Bar stock up to 40 mm is pushed by hand into the left end of our lathe. It enters through a 50 mm hole in a sheet guard, then has to find the mouth of a coolant collector further in. Without guidance the bar's end catches behind the guard.

Take the guard's inner face as zero, on the spindle axis. The collector's rear face is at 98 mm. Its bore is 48 mm, with a 1 mm chamfer that opens it to 50 mm. Collector and guard both stand still, but the guard comes off for service and must come away without touching the collector. Coolant drips here. The only load is the bar's weight and a push by hand. We need 120 pieces a year.

A short tube fixed to the guard bridges the space, and leaves with the guard when that is taken off. It is sawn from S235 tube, which welds readily to the sheet, and painted against the coolant.

The bore is 50 mm, the same as the guard's hole, so there is no step where the bar enters. The collector's chamfered mouth then has to lift the bar's end into the 48 mm bore. With a 1 mm chamfer that mouth is 50 mm too, which leaves nothing to spare: the guard hangs on two screwed sheet joints with 0.25 mm of play each, so the sleeve can sit 0.5 mm low, and a square-cut bar would catch on the collector's rim. We therefore ask the collector's designer for a 3 mm chamfer, for which its 6 mm rear wall has room. It opens the mouth to 54 mm, 2 mm beyond the sleeve's bore all round, so 1.5 mm is still left when the sleeve sits low. A 40 mm bar has 5 mm of air all round.

The length is 95 mm. That leaves 3 mm to the collector, enough to keep the two apart when the guard is fitted, and too narrow for the bar's end to drop into. The wall is 2 mm. Two square cuts are all the machining it needs.

The part in CadQuery (millimetres):

```python
"""Bar sleeve."""

import cadquery as cq

T = 2  # the tube's wall, and the guard's sheet
BAR_HOLE = 50
LEFT_BOX_X = -200
NOSE_X = 640
CYLINDER_Z = -510
COLLECTOR_Z = (-230, -180)

bore = BAR_HOLE
outside = BAR_HOLE + 2 * T
width = NOSE_X + CYLINDER_Z + COLLECTOR_Z[0] - LEFT_BOX_X - T - 3

result = cq.Workplane("XY").circle(outside / 2).circle(bore / 2).extrude(width)
```
